An engine plate is bolted down onto hollow steel rails on a mower's deck. Tightening the bolts would crush the rails, so each bolt needs a support inside.

- Rail: square tube, 30 mm high, with 2 mm walls. Heights count from its underside.
- The support stands on the lower wall, at 2 mm, and must end level with the rail's top, at 30 mm, where the engine plate rests.
- It goes in from above through a 14.5 mm hole in the upper wall. The lower wall has a 9 mm hole.
- An M8 bolt passes through all of it, tightened to 15 kN.
- Engine vibration and damp.
- Six per machine, 1,800 a year.

A plain sleeve round the bolt carries the clamping force from the engine plate straight to the lower wall. Its length is what the rail leaves: 30 - 2 = 28 mm.

The outside is 14 mm, so that it drops through the 14.5 mm hole, and the bore is 9 mm, for the M8 bolt. Outer edges are chamfered by 0.5 mm to help it in. Each end then bears on a ring from 9 to 13 mm, which is 69 mm², so 15 kN presses with 217 MPa. The full section sees 166 MPa.

Nothing is welded to it, because the bolt holds it in place. That allows free-cutting steel, which suits 1,800 short pieces turned and parted off from bar.

The part in build123d (millimetres):

```python
"""Bed sleeve. It keeps the bolt from crushing the rail. z = 0 is its lower end, 2 mm above the rail's underside."""

from build123d import *

TUBE = 30
TUBE_WALL = 2
CLEAR = {3: 3.4, 4: 4.5, 5: 5.5, 6: 6.6, 8: 9, 10: 11, 12: 13}  # clearance holes
SLEEVE_EDGE = 0.5
BED_SLEEVE_D = 14
ON_Z0 = (Align.CENTER, Align.CENTER, Align.MIN)


def holes(points, diameter, plane=Plane.XY):
    """Through holes, square to the plane."""
    with Locations(*[plane.location * Pos(*p) for p in points]):
        Cylinder(diameter / 2, 2000, mode=Mode.SUBTRACT)


def boss(diameter, z0, z1, p=(0, 0), plane=Plane.XY, mode=Mode.ADD):
    with Locations(plane.location * Pos(*p, z0)):
        Cylinder(diameter / 2, z1 - z0, align=ON_Z0, mode=mode)


outside = BED_SLEEVE_D
bore = CLEAR[8]
length = TUBE - TUBE_WALL
edge = SLEEVE_EDGE

with BuildPart() as part:
    boss(outside, 0, length)
    holes([(0, 0)], bore)
    if edge:
        chamfer(part.edges().filter_by(GeomType.CIRCLE).group_by(SortBy.RADIUS)[-1], edge)

result = part.part
```
